Long side member of a 600 x 400 mm gripper frame that centres and lifts totes. x runs along it from the middle.

On its top lie two corner plates, each with M5 screws at x = 160 and 225 (and mirrored). On its outer face sit two guide fingers, each with M5 screws 11 mm either side of x = ±132; each may be pushed outward with 200 N, at worst at its tip, 68 mm above the member's middle. Camera housings take M5 screws on the inner face at x = ±247, and their pockets end at x = ±256.3. A light strip 84 mm long lies within the outer face at x = ±197, and a 2.5 mm cable runs along the inner one.

The housings' pockets take a member 20 mm square. We'll be moving fingers and lights about during the pilot phase. 100 a year.

Three faces need threads, two need a channel for a cable or a light, and some positions will change. Slotted 20 x 20 profile does all of that without a single drilled hole, so the part is bought bar in 6063-T6, sawn to length. A square tube would need a new drilling plan each time a finger moved.

Length is the only size left to choose. At 512 mm each end stands at x = 256, 0.3 mm short of the camera housing's pocket, so the saw's tolerance never holds the frame out of square. Both ends stay plain, since the corner plates join the frame from above.

A finger's push acts 28 mm from the nearest plate screw. That is 200 x 28 = 5.6 N m of bending, a light load for this section.

The twist is not light. At the finger's tip the push has a lever of 68 mm about the member's middle: 200 x 68 = 13.6 N m. The slots leave the section open, with a torsion constant of about 700 mm4, so the 7.8 mm core sees about 13,600 / 700 x 0.675 x 7.8 = 102 MPa of shear. 6063-T6 typically yields at 215 MPa, or 0.58 x 215 = 125 MPa in shear, so typical bar holds with a fifth to spare. But 6063-T6 is guaranteed only to 170 MPa, or 0.58 x 170 = 99 MPa in shear, and a member of such bar would stay twisted. The bar must therefore be ordered with a certified yield of at least 200 MPa: 0.58 x 200 = 116 MPa, 14% above the 102. Push a finger's tip on the first frame with 200 N, and see that it springs back, before more are built.

The part in FreeCAD (millimetres):

```python
"""Outer rail."""

import math
import FreeCAD as App
import Part
from FreeCAD import Vector

RAIL, SLOT, LIP, SLOT_WIDE, RAIL_CORE, RAIL_BORE, RAIL_R = 20, 6.2, 1.6, 11, 3.9, 5, 1.5  # profile 20, slot 6
FRAME_X = 300
RAIL_GAP = 44


def polar(r, degrees):
    return r * math.cos(math.radians(degrees)), r * math.sin(math.radians(degrees))


def rail_outline():
    """The 20 x 20 slot profile's corners, counter-clockwise."""
    half, root = RAIL / 2, RAIL_CORE - 1
    slot = [(half, SLOT / 2), (half - LIP, SLOT / 2), (half - LIP, SLOT_WIDE / 2), (SLOT_WIDE / 2 + 1, SLOT_WIDE / 2), (RAIL_CORE, root)]
    side = [(x, -y) for x, y in slot] + slot[::-1] + [(half - RAIL_R + x, half - RAIL_R + y) for x, y in (polar(RAIL_R, angle) for angle in (0, 45, 90))]
    return [App.Rotation(Vector(0, 0, 1), 90 * k).multVec(Vector(x, y, 0)) for k in range(4) for x, y in side]


OUTER_RAIL_L = 2 * (FRAME_X - RAIL_GAP)
length = OUTER_RAIL_L

points = [Vector(-length / 2, p.x, p.y) for p in rail_outline()]
profile = Part.Face(Part.makePolygon(points + points[:1])).extrude(Vector(length, 0, 0))
bore = Part.makeCylinder(RAIL_BORE / 2, length + 2, Vector(-length / 2 - 1, 0, 0), Vector(1, 0, 0))

result = profile.cut(bore)
Part.show(result)
```
